Two journals meet from opposite sides in the tip of a robot's arm, each with a taper roller bearing of 50 mm bore. This part keeps their ends 100 mm apart and so sets the bearings' preload, which should be 0.03 mm once the real bearings have been measured. An M16 rod runs through the middle and clamps everything with up to 120 kN. The journals' end faces are 50 mm across with a 17.5 mm bore. The part goes in just before the second journal, through a bearing that is already in place, and the cored room round it is 64 mm across at its narrowest. Once fitted it stands still, where damp air can reach it. One robot takes one, and 400 robots are built a year.

Length is the only size that must be exact, and it differs from robot to robot. A plain ring of C45 bar, turned and then ground to length on its end faces, suits that; it is blackened, and oiled after grinding, against rust.

The outside is 46 mm, so it passes through the 50 mm bearing with 2 mm to spare all round. The bore is 16.5 mm, which lets the M16 rod centre it. A thick wall is wanted, because the clamp squeezes it. Its section is about 1,450 mm², so 120 kN gives 83 MPa and shortens 100 mm by 0.04. The journals give way too: the 20 mm from each end face to the shoulder that holds its bearing is squeezed at 70 MPa, which takes another 0.013 for the two. Together that is 0.05, more than the preload itself, so the part is ground that much longer; a thinner wall would make the correction larger. Small chamfers keep burrs off the faces that set the length.

The part in build123d (millimetres):

```python
"""Wrist spacer."""

import math
from collections import namedtuple
from build123d import *

Seat = namedtuple("Seat", "plane steps below sealed", defaults=[None, ()])  # bore steps (d, depth); below: the hole under the last, 0 if blind, None if it runs out; sealed: the steps that an O-ring enters
Spigot = namedtuple("Spigot", "plane d height shoulder groove", defaults=[None])  # stands on a faced shoulder; groove: (root d, from, to) for an O-ring
Holes = namedtuple("Holes", "plane points kind d depth through spot", defaults=[False, None])  # drill, tap, fine (tap) or ream; spot: (d, depth) of a counterbore
Turned = namedtuple("Turned", "start outside inside threads taps nose tail", defaults=[(), (), (), None, None])  # steps (d, up to z); threads (d, pitch, from, to); taps: Holes on the axis; nose, tail: (d, length) of a cone at the start, at the end
LEAD_IN = 1
SEAL_LEAD = (3, 30)  # length and angle of the lead-in for an O-ring
SNUG = 0.03
SEAT = 0.02
GLAND = 2.4  # depth of a groove, 4 wide, that squeezes a 3 mm O-ring by a fifth
PITCH = {3: 0.5, 4: 0.7, 5: 0.8, 6: 1, 8: 1.25, 10: 1.5, 12: 1.75, 16: 2, 20: 2.5, 24: 3}
FINE_PITCH = 1.5
GREASE_RING = 0.3
EDGE = 0.8
JOURNAL_NOSE = [(70 + SEAT, 100.25 + GREASE_RING), (85, 115)]  # the bearing's seat and the seal's track
ELBOW_JOURNAL = Turned(76, [*JOURNAL_NOSE, (90 + SNUG, 172), (82, 176), (85, 196), (80, 214), (70 + SEAT, 310), (67, 314), (70, 332)], [(22, 245), (50, 332)],
                       threads=[(85, 2, 176, 196), (70, 2, 314, 332)])  # KM17 and KM14 threads
WRIST_JOURNAL = Turned(50, [(50 + SEAT, 69.75 + GREASE_RING), (62, 85), (65 + SNUG, 144), (57, 148), (60, 166), (53.9, 171), (54 - 2 * GLAND, 175), (53.9, 179), (48, 184), (53.9, 187)], [(17.5, 128), (40, 187)],
                       threads=[(60, 2, 148, 166)])  # KM12 thread
ELBOW_SPACER, WRIST_SPACER = (Turned(-half, [(outside, half)], [(bore, half)]) for half, outside, bore in ((ELBOW_JOURNAL.start, 60, 20.5), (WRIST_JOURNAL.start, 46, 16.5)))


def outline(corners):
    """A face through corners (x, y) or (x, y, radius)."""
    points, runs = [Vector(c[0], c[1]) for c in corners], []
    for k, corner in enumerate(corners):
        here, radius = points[k], corner[2] if len(corner) > 2 else 0
        back, on = (points[k - 1] - here).normalized(), (points[(k + 1) % len(points)] - here).normalized()
        half = math.acos(max(-1, min(1, back.dot(on)))) / 2
        leg = radius / math.tan(half)
        runs.append([here + back * leg, here + (back + on).normalized() * (radius / math.sin(half) - radius), here + on * leg] if radius else [here])
    return closed(runs)


def closed(runs):
    """A face, looking up, from arcs (three points) and sharp corners (one) joined by lines."""
    edges = []
    for run, following in zip(runs, runs[1:] + runs[:1]):
        if len(run) == 3:
            edges.append(Edge.make_three_point_arc(*run))
        if (run[-1] - following[0]).length > 1e-6:
            edges.append(Edge.make_line(run[-1], following[0]))
    face = Face(Wire(edges))
    return face if face.normal_at().Z > 0 else closed([run[::-1] for run in runs[::-1]])


def spun(profile, plane=Plane.XY):
    """A profile of corners (radius, z) revolved about the plane's z."""
    return plane * Solid.revolve(Plane.XZ * outline(profile), 360, Axis.Z)


def seat_profile(seat):
    """The half section of a stepped bore with its lead-in."""
    profile, top = [(0, 1)], 0
    for k, (d, depth) in enumerate(seat.steps):
        length, angle = SEAL_LEAD if k in seat.sealed else (0 if k else LEAD_IN, 45)
        over = 0 if k else 1
        if length:
            profile.append((d / 2 + (length + over) * math.tan(math.radians(angle)), over - top))
        profile += [(d / 2, -top - length), (d / 2, -depth)]
        top = depth
    return profile + [(0, -top)]


def drilling(holes):
    """The drill's diameter, and the depth that it reaches at full size."""
    pitch = FINE_PITCH if holes.kind == "fine" else PITCH.get(holes.d)
    if holes.kind in ("tap", "fine"):
        return holes.d - pitch, holes.depth + 3 * pitch
    return (holes.d - 0.3, holes.depth) if holes.kind == "ream" else (holes.d, holes.depth)


def hole_profile(holes):
    """The half section of a hole; threads are plain, at their major diameter."""
    drill, deep = drilling(holes)
    mouth = [(holes.spot[0] / 2, 2), (holes.spot[0] / 2, -holes.spot[1]), (holes.d / 2, -holes.spot[1])] if holes.spot else [(holes.d / 2, 2)]
    if holes.through:
        return [(0, 2), *mouth, (holes.d / 2, -holes.depth), (0, -holes.depth)]
    run_on = [(drill / 2, -holes.depth), (drill / 2, -deep)] if deep > holes.depth else []
    return [(0, 2), *mouth, (holes.d / 2, -holes.depth), *run_on, (0, -deep - drill / 2 * math.tan(math.radians(31 if holes.kind in ("ream", "drill") else 20)))]


def machine(cuts):
    """Bores the seats, cuts the spigots and drills the holes in the part that is being built."""
    for cut in cuts:
        if isinstance(cut, Seat):
            add(spun(seat_profile(cut), cut.plane), mode=Mode.SUBTRACT)
        elif isinstance(cut, Spigot):
            radius, rim = cut.d / 2, cut.shoulder / 2 + 1
            groove = [(radius, cut.groove[1]), (cut.groove[0] / 2, cut.groove[1]), (cut.groove[0] / 2, cut.groove[2]), (radius, cut.groove[2])] if cut.groove else []
            add(spun([(rim, 0), (radius, 0), *groove, (radius, cut.height - LEAD_IN), (radius - LEAD_IN - 1, cut.height + 1), (rim, cut.height + 1)], cut.plane), mode=Mode.SUBTRACT)
    holes = [cut.plane * Pos(*point) * spun(hole_profile(cut)) for cut in cuts if isinstance(cut, Holes) for point in cut.points]
    if holes:
        add(holes, mode=Mode.SUBTRACT)


def is_groove(steps, k, way):
    """Whether step k lies between two higher neighbours; way is 1 outside and -1 inside."""
    return 0 < k < len(steps) - 1 and all(steps[j][0] and way * (steps[j][0] - steps[k][0]) > 0 for j in (k - 1, k + 1))


def contour(start, steps, way, nose=None, tail=None):
    """The corners (radius, z) of a stepped outside (way 1) or bore (way -1), with its edges chamfered."""
    corners, low = [], start
    for k, (d, high) in enumerate(steps):
        for j, z, inward in ((k - 1, low, 1), (k + 1, high, -1)):
            drop = way * (d - steps[j][0]) / 2 if 0 <= j < len(steps) else EDGE
            edge = 0 if not d or drop <= 0 or is_groove(steps, j, way) else drop if drop < 2 * EDGE else EDGE
            corners += [(d / 2 - way * edge, z), (d / 2, z + inward * EDGE)][::inward] if edge else [(d / 2, z)]
        low = high
    if nose:
        corners[:2] = [(nose[0] / 2, start), (steps[0][0] / 2, start + nose[1])]
    if tail:
        corners[-2:] = [(steps[-1][0] / 2, low - tail[1]), (tail[0] / 2, low)]
    return [c for k, c in enumerate(corners) if not k or math.dist(c, corners[k - 1]) > 1e-6]


piece = WRIST_SPACER
cuts = ()

bore = contour(piece.start, piece.inside or [(0, piece.outside[-1][1])], -1)
with BuildPart() as part:
    with BuildSketch(Plane.XZ):
        Polygon(*contour(piece.start, piece.outside, 1, piece.nose, piece.tail), *bore[::-1], align=None)
    revolve(axis=Axis.Z)
    machine([*piece.taps, *cuts])

result = part.part
```
